The robot's face is a dark, glossy visor with two lit eyes showing through it. It is glued to the front of a light ring.

- Ring's front: flat and upright, an oval of about 165 x 214 mm outside, with an opening of 146 x 194 mm.
- Behind it: eye lights, 36 mm to each side and 18 mm above the middle. Nothing stands ahead of the ring's front.
- Above it: a round camera lamp, its lower edge 129 mm over the middle.
- The lights' boards must be hidden when they are off, and the eyes clear when they are on.
- Guests touch it, and it is wiped clean daily. A push on the head, up to 100 N, may land here.
- Volume: 120 a year.

Tinted acrylic hides the boards and lets the eyes through, and it keeps its gloss under wiping better than polycarbonate, which scratches. A moulded lens would need a polished tool. Heat-forming tinted sheet needs only a simple one.

The shape is part of a barrel, round across with a 111 mm radius and oval upward. It bulges 34 mm, which reads as a face and is stiffer than a flat pane. The barrel is cut well ahead of its widest point, so the walls still lean by some 45° at the sides and the part lifts off the tool without undercuts.

One flat trim leaves a rim of about 160 x 208 mm. That lands on the ring's front all round, inside its outer edge and outside its opening. The wall is 1.8 mm after forming. Whether that stands the full 100 N on a fingertip is to be tested.

The part in CadQuery (millimetres):

```python
"""Visor. It faces -x, and z is up; the middle of the ring's front lies at x = -104, y = 0, z = 104."""

import cadquery as cq

VISOR_X = -104
FACE_Z = 104
VISOR_SAG, VISOR_R, VISOR_OVAL, VISOR_WALL = 34, 111, (70, 121), 1.8  # round across, oval upward


def visor_body(inset=0):
    """A barrel about an upright axis behind the face."""
    deep, high = (v - inset for v in VISOR_OVAL)
    core = VISOR_R - VISOR_OVAL[0]
    return (
        cq.Workplane("XZ")
        .moveTo(0, -high)
        .lineTo(core, -high)
        .ellipseArc(deep, high, -90, 90)
        .lineTo(0, high)
        .close()
        .revolve(360, (0, 0), (0, 1))
        .translate((VISOR_X - VISOR_SAG + VISOR_R, 0, FACE_Z))
    )


front = cq.Workplane("XY").box(96, 240, 300).translate((VISOR_X - 48, 0, 110))

result = visor_body().intersect(front).cut(visor_body(VISOR_WALL))
```
